Inside a robot's welded aluminium control box, a wall has to keep a disinfectant pump and its possible leaks away from the electronics. With y rearward and z up from the floor under the drive axle, the box's front and back have inner faces at y = 4 and 238, its floor's top is at z = 977, and the lid's foam begins at z = 1,215 and can be squeezed by 1 mm. The pump with its fittings weighs about 1.4 kg, hangs 51 mm off the wall, and has M4 threads at y = 94 and 146, z = 1,045 and 1,115; its leads and two antenna leads must cross the wall through 20 mm grommets. Leaks run out by a 6 mm high drain at floor level, and 20 boxes are built a year.

To hold back a leak, the wall must be tight on every side. I cut it from 2 mm 5052-H32, the same kind of metal as the box, so that it can be welded along the floor, front and back. The blank is 234 × 239 mm and needs no bends.

Its top is at z = 1,216, which presses 1 mm into the lid's foam and closes the fourth side.

The pump screws straight on, through four 4.5 mm holes. Its moment is 14 N × 51 mm = 0.7 N·m. Over the 70 mm between the screw rows that is a pull of 10 N, so 2 mm is enough.

The leads cross at (y 60, z 1,100) and (y 160, z 1,190), in 20 mm holes. The lower one begins 113 mm above the floor, while a leak drains away at 6 mm. The edges are tumbled, and the wall is coated with the welded box.

CAD program (build123d, mm):

```python
"""Box partition. Welded tight to floor, front and back; x runs rearward, y upward."""

from build123d import *

CUT = Mode.SUBTRACT
CLEAR = {3: 3.4, 4: 4.5, 5: 5.5, 6: 6.6, 8: 9.0}
UPPER = [
    (670, 0, -300, 626, 232, 268, 288, 18, 50, 20, 0),
    (670, 0, -330, 656, 262, 298, 318, 20, 80, 35, 14),
    (800, 0, -286, 650, 250, 289, 312, 24, 90, 35, 40),
    (868, 0, -203, 646, 240, 277, 305, 24, 90, 35, 14),
    (880, 0, -184, 620, 237, 268, 279, 24, 90, 35, 10),
    (945, 0, -58, 610, 230, 243, 266, 20, 80, 35, 30),
    (945, 0, 0, 566, 186, 197, 222, 14, 40, 20, 0),
]
UPPER_TOP = UPPER[-1][0]
THIN = 2
RAIL = 30  # 30 series, slot 8
BOX_Y = (2, 240)
BOX_TOP = 1218
FRAME_TOP = UPPER_TOP + RAIL
BOX_FLOOR = FRAME_TOP + THIN
BOX_RIM = BOX_TOP - 2
PUMP_SCREWS = [(y, z) for y in (94, 146) for z in (1045, 1115)]
GROMMET_WALL = 3
PARTITION_GROMMETS, LEAD_BORE = [(60, 1100), (160, 1190)], 14


def circles(d, points):
    with Locations(*points):
        Circle(d / 2, mode=CUT)


front, rear = BOX_Y[0] + THIN, BOX_Y[1] - THIN
with BuildPart() as partition:
    with BuildSketch():
        Polygon((front, BOX_FLOOR), (rear, BOX_FLOOR), (rear, BOX_RIM), (front, BOX_RIM), align=None)
        circles(CLEAR[4], PUMP_SCREWS)
        circles(LEAD_BORE + 2 * GROMMET_WALL, PARTITION_GROMMETS)
    extrude(amount=THIN)

result = partition.part
```
